A coloured bar marks each end of a linear axis's slide. It fills a recess in a black acetal cap and has to stay there for good.

- The recess is 107.5 long, 8.3 high and 2 deep, with fully rounded ends.
- Three holes of 3.25 go through its floor, which is 3 thick: one in the middle and one 40 to either side.
- Behind each hole there is free room 7 across and 5 deep once the cap is fitted. The bar is fixed to the cap before that, with the back open.
- The front must lie flush and show no fastening.
- No load but handling and the slide's acceleration; dry indoor air.
- Two go into each axis, which makes 3000 a year.

Glue holds poorly on acetal, and screws would show. So the bar carries three studs that pass through the cap and are formed into heads by heat. ABS softens cleanly for that, takes colour in the pellet and needs no paint.

The bar is 107 × 8 with round ends, which leaves 0.25 at each end and 0.15 above and below. It is 2 thick, flush with the cap, and has 1 degree of draft.

The studs are 3 across at the root and 2.9 where they leave the floor, so they enter the 3.25 holes easily. Each head is 5.5 across and 1 thick round an open bore of 1.5, inside the room behind the cap. That is enough for a bar that only has to hold itself. The head's plastic must come from the stud: 1 × (5.5² − 1.5²) / (2.85² − 1.5²) = 4.8, so that is how far each stud stands out before staking. A pin in the middle of the heated punch keeps the bore open. The gate sits on the lower edge, away from the visible face.

The studs are hollow to keep sink marks off the front. A solid stud would be 3 thick at the root, where a bar 2 thick bears about 60% of that thickness, or 1.2, without a mark. So a bore runs from each stud's tip down to the bar's back. It narrows from 1.5 to 1.4 on the way, so that the stud comes off its core pin, and leaves a wall of (3 − 1.4) / 2 = 0.8 at the root.

The part in CadQuery (millimetres):

```python
"""Coloured bar for a slide cap. Before staking, each stud is longer by what its head takes."""

import cadquery as cq

CAP_T = 5
INSERT_L = 107
INSERT_H = 8
INSERT_T = 2
STUD_YS = (-40, 0, 40)
STUD_D = 3
STUD_HEAD_D = 5.5
STUD_HEAD_T = 1
STUD_BORE = 1.5  # a solid stud would leave a sink mark on the front

staked = True

grip, tip_d = CAP_T - INSERT_T, STUD_D - 0.1
tail = STUD_HEAD_T * (STUD_HEAD_D**2 - STUD_BORE**2) / ((tip_d - 0.05) ** 2 - STUD_BORE**2)
end = [(STUD_HEAD_D, grip), (STUD_HEAD_D, grip + STUD_HEAD_T), (STUD_BORE, grip + STUD_HEAD_T)] if staked else [(tip_d - 0.1, grip + tail), (STUD_BORE, grip + tail)]
steps = [(STUD_BORE - 0.1, 0), (STUD_D, 0), (tip_d, grip), *end]

stud = (
    cq.Workplane("XY")
    .polyline([(-z, d / 2) for d, z in steps])
    .close()
    .revolve(360, (0, 0, 0), (1, 0, 0))
)

bar = cq.Workplane("YZ").slot2D(INSERT_L, INSERT_H).extrude(INSERT_T, taper=1)
for y in STUD_YS:
    bar = bar.union(stud.translate((0, y, 0)))

result = bar
```
